Design the rotating piece between a gearmotor and a 100 mm wheel on an indoor cart. It must carry the wheel, so that the gearbox only turns it. Distances run outward along the axle from the bearing housing's mounting face.

- Bearings: two 6804 (20 x 32 x 7 mm, inner ring 23.8 mm outside), at 2 to 9 and 40 to 47 mm. Their outer rings bear on a housing shoulder between them. The housing ends at 47 mm.
- Motor shaft: 11.98 mm, ending at 22 mm, up to 0.15 mm off the bearings' axis. Its 4 mm wide, round-ended key runs from 1 to 19 mm, and its top is 7.5 mm from the axis. A 15 mm collar ends at -2 mm.
- Wheel: seats at 55 mm on a 20 mm bore, with four M4 screws on a 30 mm circle.
- Tyre load, in the plane at 52 mm: 166 N up, 106 N sideways, 81 N along. Torque peaks at 4.4 N m.
- 80 a year.

If both the bearings and the motor's shaft centred this piece, they would fight each other. The bore is therefore 12.3 mm, 0.16 mm clear all round, and the keyway is 4.2 mm wide. Only the key touches: 4.4 N m at 6.6 mm is 670 N, or about 28 MPa on its flank.

It is turned from 6061-T6 bar, with both 20.01 mm journals and the bore cut in one chucking. Between the journals a 19.8 mm waist lets the outer bearing slide freely to its seat. A 23.5 mm shoulder and a circlip groove hold the inner rings, so thrust either way ends in the housing.

Beyond the shaft, from 24 mm outward, the bore opens to 16.5 mm. The keyway runs out there, so the broach cuts only 25 mm. Under the outer bearing the hub bends with 166 x 0.0085 + 106 x 0.05 = 6.7 N m, or 16 MPa. The 40 mm flange is 6 mm thick, for the wheel's M4 threads.

The model, in CadQuery:

```python
"""Hub. A hollow stub axle. Its shoulder and a circlip hold it in the inner rings, so the wheel's thrust ends in the housing."""

import cadquery as cq

SHAFT_D = 12
KEY_W = 4
KEYWAY = 1.8
HUB_BORE, KEYWAY_W = SHAFT_D + 0.3, KEY_W + 0.2  # shaft and key float in the hub: the key drives it, and only its own bearings centre it
COUNTERBORE_D, COUNTERBORE_Z = 16.5, 24  # in the hub beyond the shaft's end; the keyway runs out in it
BEARING_BORE = 20
BEARING_W = 7
BEARING_Z = (2, 40)
HOUSING_END = BEARING_Z[1] + BEARING_W
JOURNAL_D, HUB_Z, HUB_SHOULDER_D, HUB_FLANGE_D, HUB_FLANGE_T, WHEEL_Z = BEARING_BORE + 0.01, -1, 23.5, 40, 6, 55  # the journals are k5
WAIST_D = BEARING_BORE - 0.2  # the outer bearing slides freely from one journal to the other
CIRCLIP_GROOVE_D = 19
CIRCLIP_GROOVE_W = 1.3
CIRCLIP_Z = BEARING_Z[0] - 0.1 - CIRCLIP_GROOVE_W
PILOT_D = 20
PILOT_L = 5
WHEEL_PCD = 30
HUB_END, HUB_PILOT_D = WHEEL_Z + PILOT_L, PILOT_D - 0.1
EDGE, FINE_EDGE = 0.5, 0.3  # lead-in chamfers


def half_section(*corners):
    """Half the section of a round piece, as (radius, z)."""
    return cq.Workplane("XZ").polyline(corners).close()


e, bore, journal, back = EDGE, HUB_BORE / 2, JOURNAL_D / 2, WHEEL_Z - HUB_FLANGE_T
near, far = BEARING_Z[0] + BEARING_W, BEARING_Z[1]
hub = half_section(
    (bore + e, HUB_Z), (journal - FINE_EDGE, HUB_Z), (journal, HUB_Z + FINE_EDGE), (journal, near), (WAIST_D / 2, near + e), (WAIST_D / 2, far - e),
    (journal, far), (journal, HOUSING_END), (HUB_SHOULDER_D / 2, HOUSING_END), (HUB_SHOULDER_D / 2, back),
    (HUB_FLANGE_D / 2 - e, back), (HUB_FLANGE_D / 2, back + e), (HUB_FLANGE_D / 2, WHEEL_Z - e), (HUB_FLANGE_D / 2 - e, WHEEL_Z), (HUB_PILOT_D / 2, WHEEL_Z),
    (HUB_PILOT_D / 2, HUB_END - e), (HUB_PILOT_D / 2 - e, HUB_END), (bore, HUB_END), (bore, HUB_Z + e),
).revolve(360, (0, 0, 0), (0, 1, 0))
hub = (
    hub.copyWorkplane(cq.Workplane("XY", origin=(0, 0, HUB_END)))
    .pushPoints([(0, 0)])
    .cskHole(COUNTERBORE_D, COUNTERBORE_D + 2 * FINE_EDGE, 90, HUB_END - COUNTERBORE_Z)
)

circlip_groove = (
    cq.Workplane("XY", origin=(0, 0, CIRCLIP_Z))
    .circle(HUB_SHOULDER_D / 2)
    .circle(CIRCLIP_GROOVE_D / 2)
    .extrude(CIRCLIP_GROOVE_W)
)
hub = hub.cut(circlip_groove)

hub = (
    hub.copyWorkplane(cq.Workplane("XY", origin=(0, 0, WHEEL_Z)))
    .polarArray(WHEEL_PCD / 2, 45, 360, 4)
    .hole(4, HUB_FLANGE_T)
)

keyway = cq.Workplane("XY", origin=(0, 0, HUB_Z)).box(
    SHAFT_D / 2 + KEYWAY, KEYWAY_W, COUNTERBORE_Z - HUB_Z, centered=(False, True, False)
)
hub = hub.cut(keyway)

result = hub
```
